- One of four bars of a rotor that flicks wet, salty sand up a chute at 250 rpm. Eight a year.
- Datum: rotor axis, and the middle of its length.
- Two end discs, 274 mm apart inside and 280 outside, hold each bar between radii 24 and 50.
- A rubber flap, 184 mm wide, reaches from radius 36 to 95. It is held by M5 bolts at radius 47, at the middle and 70 mm to each side, and needs backing to radius 60.
- The chute's side walls stand 104.5 mm to each side of the middle; their tops come within 75.6 mm of the axis. Hard parts must pass them by 25 mm, so that no finger is crushed.
- Worst load: a stone stops one flap's tip while the drive gives 8 N m.

At radius 95, 8 N m is 84 N across the bar. I cut the bar from 3 mm stainless 304, since sand scours off any coating and the ends are to be welded.

If the whole 84 N lands at mid-length and the ends only hinge, the moment is 84 × 274 / 4 = 5.8 N m. Through the middle bolt hole 20.5 × 3² / 6 = 31 mm³ are left, so the bending stress is 187 MPa. The tip also lies 48 mm out from the bolts, so the load twists the bar with 84 × 48 = 4030 N mm. If one end takes all of that, the shear is 4030 × 3.3 / (20.5 × 3²) = 72 MPa, and together they make √(187² + 3 × 72²) = 225 MPa. That is over the steel's 205 MPa yield, so the bar relies on its welds: ends held stiff halve the bending to 94 MPa, and the whole falls to 156 MPa.

To 80 mm on each side of the middle the bar runs from radius 34 to 60 and backs the rubber. At 60 it would pass the wall tops by only 15.6 mm. From 80 to 96 mm out it therefore steps in to radii 24 to 50, which leaves 25.6 mm and fits the discs. But the flap, 184 mm wide, reaches 92 mm out, where the backing ends at radius 52.5, 7.5 mm short. The bar can't follow it, for at radius 60 and 92 mm out it would pass the wall tops by only 20 mm. So I ask the flap's designer to make the flap 160 mm wide instead of 184 before the rotor is built: it then ends at 80 mm, where the bar begins to step in. The price is a strip of 24.5 mm beside each wall that the rubber doesn't sweep, instead of 12.5 mm. Radii of 8 mm ease the steps. At 280 mm long, the ends finish flush with the discs' outer faces for welding.

The model, in CadQuery:

```python
"""Rotor bar. x runs along the rotor from its middle, y out from its axis. z = 0 is a face of the bar; the axis lies at mid-thickness, z = 1.5."""

import cadquery as cq

CLEAR = {3: 3.4, 4: 4.5, 5: 5.5, 6: 6.6, 8: 9}
SHEET = 3
ROTOR_Y = 137
BAR_R = (34, 60)
BAR_END_R, BAR_STEP = (24, 50), (80, 96)  # toward the discs the bars step in, and stay 25 or more from the chute's walls
FLAP_BOLTS = [(x, sum(BAR_R) / 2) for x in (-70, 0, 70)]

(inner, outer), end = BAR_STEP, ROTOR_Y + SHEET
half = [(inner, BAR_R[0]), (outer, BAR_END_R[0]), (end, BAR_END_R[0]), (end, BAR_END_R[1]), (outer, BAR_END_R[1]), (inner, BAR_R[1])]
step_corners = cq.selectors.BoxSelector((-outer - 1, 0, -1), (outer + 1, BAR_R[1] + 1, SHEET + 1))

result = (
    cq.Workplane("XY")
    .polyline(half + [(-x, y) for x, y in half[::-1]])
    .close()
    .extrude(SHEET)
    .edges("|Z")
    .edges(step_corners)
    .fillet(8)
    .faces(">Z")
    .workplane(origin=(0, 0, 0))
    .pushPoints(FLAP_BOLTS)
    .hole(CLEAR[5])
)
```
